This shaft carries a vertical wind rotor and, below it, the magnet drum of its generator. Heights are in mm above the lower bearing's underside.

- Lower bearing, 17 x 40 x 12: 0 to 12.
- Magnet drum, bore 22 with a 6 mm keyway: 14.5 to 31.5. It is fitted from below.
- Upper bearing, 25 x 47 x 12, inner ring 32 across: 37 to 49.
- Rubber lip seal for a 25 mm shaft: 51 to 57.
- Hub, bore 17 with a 5 mm keyway: 60 to 75. Above it come 6.5 mm of washers and an M16 x 1.5 dome nut, 19.2 mm deep inside.
- Wires cross 5 mm below the lower bearing.

In a storm the rotor pushes 748 N sideways at height 95. Shorting the generator gives a shock of 26 N m. Rain reaches the hub and the seal's outer side; service is once a year at most. 5,000 a year.

Everything slides on from its own end, so the shaft is thickest in the middle: a 31 mm collar between drum and upper bearing, with 22 and 17 mm seats below it, and 25, 17 and M16 above.

Rain reaches the top, and a lip rubs on the 25 mm seat. Hardened 420 stainless resists both rust and wear. It is turned from bar, and the four seats are ground. An undercut 0.2 mm deep at each shoulder lets the wheel run out and the parts sit square.

Bending is worst at the lower end of the hub's keyseat, 33.5 mm under the load: 748 N x 33.5 mm over about 390 mm³ is 64 MPa. At the upper bearing's middle it is 748 x 52 / 1,534 = 25 MPa.

A circlip groove holds the lower bearing. The foot ends 2.6 mm below that bearing, clear of the wires. The thread's end stands 24 mm above the hub, 1.7 short of the dome nut's bottom.

The part in build123d (millimetres):

```python
"""Shaft, upright along z. Its z = 0 lies 15 mm below the lower bearing's underside, so heights here are 15 more than in the brief."""

import math
from build123d import *

LEAD_IN = 0.5  # chamfer on seats and shaft ends
CASE_H = 63
SEAM_Z = CASE_H / 2
STACK_L = 30
STACK_TOP = SEAM_Z + STACK_L / 2
DRUM_BORE = 22
LOWER_BEARING, LOWER_BEARING_Z = (17, 24.4, 40, 12), 15  # 6203, greased for life: bore, inner ring, outside, width
UPPER_BEARING, UPPER_BEARING_Z = (25, 32, 47, 12), 52  # 6005
LOWER_BEARING_TOP = LOWER_BEARING_Z + LOWER_BEARING[3]
COLLAR_D, DRUM_PRESS, BEARING_PRESS, HUB_PLAY = 31, 0.03, 0.005, 0.02  # the bearings' seats are drawn in the middle of k5
UNDERCUT_W, UNDERCUT_DEPTH, UNDERCUT_R, UNDERCUT_RAMP = 2, 0.2, 0.6, 15  # DIN 509 E 0.6 x 0.2 at each ground shoulder
CENTRE_D, CENTRE_CONE_D, CENTRE_DEPTH = 2.5, 5.3, 5  # DIN 332 A 2.5 in both ends
CLIP_GROOVE_D = 16.2
CLIP_GROOVE_W = 1.1
SHAFT_FOOT = 12.4
NUT_THREAD = 16
NUT_THREAD_L = 24
RELIEF_D = 13.7
RELIEF_W = 3
THREAD_EDGE = 1.2
DRUM_KEY, HUB_KEY = (6, 14, 3.5, 2.8), (5, 12, 3, 2.3)  # DIN 6885 A: side, length, depth in shaft, in hub
HUB_T = 15
HUB_Z = 75
HUB_BORE = 17
HUB_TOP = HUB_Z + HUB_T
DRUM_KEY_Z, HUB_KEY_Z = STACK_TOP - UNDERCUT_W - DRUM_KEY[1] / 2, HUB_Z + HUB_T / 2
RELIEF_Z, SHAFT_TOP = HUB_TOP - LEAD_IN, HUB_TOP + NUT_THREAD_L
LOWER_SEAT, DRUM_SEAT = (LOWER_BEARING[0] + BEARING_PRESS, LOWER_BEARING_TOP, SHAFT_FOOT), (DRUM_BORE + DRUM_PRESS, STACK_TOP, LOWER_BEARING_TOP)
UPPER_SEAT, HUB_SEAT = (UPPER_BEARING[0] + BEARING_PRESS, UPPER_BEARING_Z, HUB_Z), (HUB_BORE - HUB_PLAY, HUB_Z, RELIEF_Z)
KEYSEATS = (DRUM_KEY, DRUM_BORE, DRUM_KEY_Z), (HUB_KEY, HUB_BORE, HUB_KEY_Z)


def tan(degrees):
    return math.tan(math.radians(degrees))


def half_section(*corners):
    """A closed outline of (radius, height) corners on the XZ plane; a third number rounds its corner, or chamfers it if negative."""
    with BuildSketch(Plane.XZ) as section:
        with BuildLine():
            Polyline(*[corner[:2] for corner in corners], close=True)
        make_face()
        for r, z, size in (corner for corner in corners if len(corner) == 3):
            vertex = section.vertices().sort_by_distance((r, z))[0]
            if size > 0:
                fillet(vertex, size)
            else:
                chamfer(vertex, -size)
    return section.sketch


def seat_corners(d, shoulder, end, stock=0):
    """A ground seat from its chamfered end to its shoulder, where it is undercut; with stock, as it is turned."""
    way, floor = math.copysign(1, end - shoulder), d / 2 - UNDERCUT_DEPTH
    ramp = shoulder + way * (UNDERCUT_W - UNDERCUT_DEPTH / tan(UNDERCUT_RAMP))
    return [(d / 2 + stock, end, -LEAD_IN - stock), (d / 2 + stock, shoulder + way * (UNDERCUT_W + stock / tan(UNDERCUT_RAMP))), (floor, ramp), (floor, shoulder, UNDERCUT_R)]


def centre_corners(end, way):
    """A centre hole, from the shaft's axis out to its end face."""
    cone, point = (CENTRE_CONE_D - CENTRE_D) / 2 / tan(30), CENTRE_D / 2 / tan(59)
    return [(0, end + way * (CENTRE_DEPTH + point)), (CENTRE_D / 2, end + way * CENTRE_DEPTH), (CENTRE_D / 2, end + way * cone), (CENTRE_CONE_D / 2, end)]


section = half_section(
    *centre_corners(SHAFT_FOOT, 1), *seat_corners(*LOWER_SEAT), *seat_corners(*DRUM_SEAT),
    (COLLAR_D / 2, STACK_TOP, -LEAD_IN), (COLLAR_D / 2, UPPER_BEARING_Z, -LEAD_IN), *seat_corners(*UPPER_SEAT)[::-1], *seat_corners(*HUB_SEAT)[::-1],
    (RELIEF_D / 2, RELIEF_Z), (RELIEF_D / 2, RELIEF_Z + RELIEF_W), (NUT_THREAD / 2, RELIEF_Z + RELIEF_W),
    (NUT_THREAD / 2, SHAFT_TOP, -THREAD_EDGE), *centre_corners(SHAFT_TOP, -1)[::-1])
with BuildPart() as shaft:
    revolve(section, Axis.Z)
    with BuildSketch(Plane.XY.offset(LOWER_BEARING_Z)):  # the circlip's groove
        Circle(COLLAR_D / 2)
        Circle(CLIP_GROOVE_D / 2, mode=Mode.SUBTRACT)
    extrude(amount=-CLIP_GROOVE_W, mode=Mode.SUBTRACT)
    for (side, length, depth, _), d, z in KEYSEATS:
        with BuildSketch(Plane.YZ.offset(d / 2 - depth)):
            with Locations((0, z)):
                SlotOverall(length, side, rotation=90)
        extrude(amount=side, mode=Mode.SUBTRACT)

result = shaft.part
```
